Needed: the upper half of a saddle clamp, 20,000 a year.

It presses two saddle rails down into a lower half. All heights are from the rails' axes.

- The rails are 8 mm round bars, 44 mm apart and straight for 81 mm.
- The lower half's top face is at -1 mm. The two halves must not touch.
- One M8 screw comes up through the middle from below. Its end reaches +13 mm, and it is pulled up to 10 kN. There is no access from above to hold a nut.
- The saddle's shell is about 34 mm above the rails.
- The saddle loads the clamp with 1,000 N, up to 58 mm behind the screw.
- The bicycle is parked outdoors.

With no room for a spanner above, the jaw itself must be the nut. The section is constant along the rails, so I saw it from a 6061 extrusion, drill it and tap it M8.

The underside is at +1 mm, which leaves 2 mm between the halves and makes the rail grooves 3 mm deep. A central rib, 16 mm wide, rises to 18 mm. The screw's end at 13 mm then has 12 mm of thread, one and a half diameters, which suits aluminium.

From the rib the top slopes down towards the ends, since the bending falls off that way. Each rail takes 5 kN, 14 mm from the rib's side. The jaw is 10 mm thick there and 34 mm long, so the stress is 70,000 / 567 = 124 MPa, against a yield of 240. The length of 34 mm spreads the saddle's tipping load on the rails. Tumbling takes off the sawn edges before anodising.

The part in CadQuery (millimetres):

```python
"""Rail jaw."""

import cadquery as cq

RAIL_D = 8
RAIL_X = 22
CLAMP_LENGTH = 34

# (x, z, corner radius)
half = [(RAIL_X + 7, 1, 0.5), (RAIL_X + 6, 7, 4), (8, 11, 1.5), (8, 18, 1.5)]
points = [(x, z) for x, z, r in half] + [(-x, z) for x, z, r in reversed(half)]

body = cq.Workplane("XZ").polyline(points).close().extrude(CLAMP_LENGTH / 2, both=True)
for x, z, r in half:
    body = body.edges("|Y").filter(lambda e: abs(e.Center().z - z) < 0.01).fillet(r)

rails = (
    cq.Workplane("XZ")
    .pushPoints([(-RAIL_X, 0), (RAIL_X, 0)])
    .circle(RAIL_D / 2)
    .extrude(CLAMP_LENGTH, both=True)
)
bolt = cq.Workplane("XY").circle(4).extrude(20)

result = body.cut(rails).cut(bolt)
```
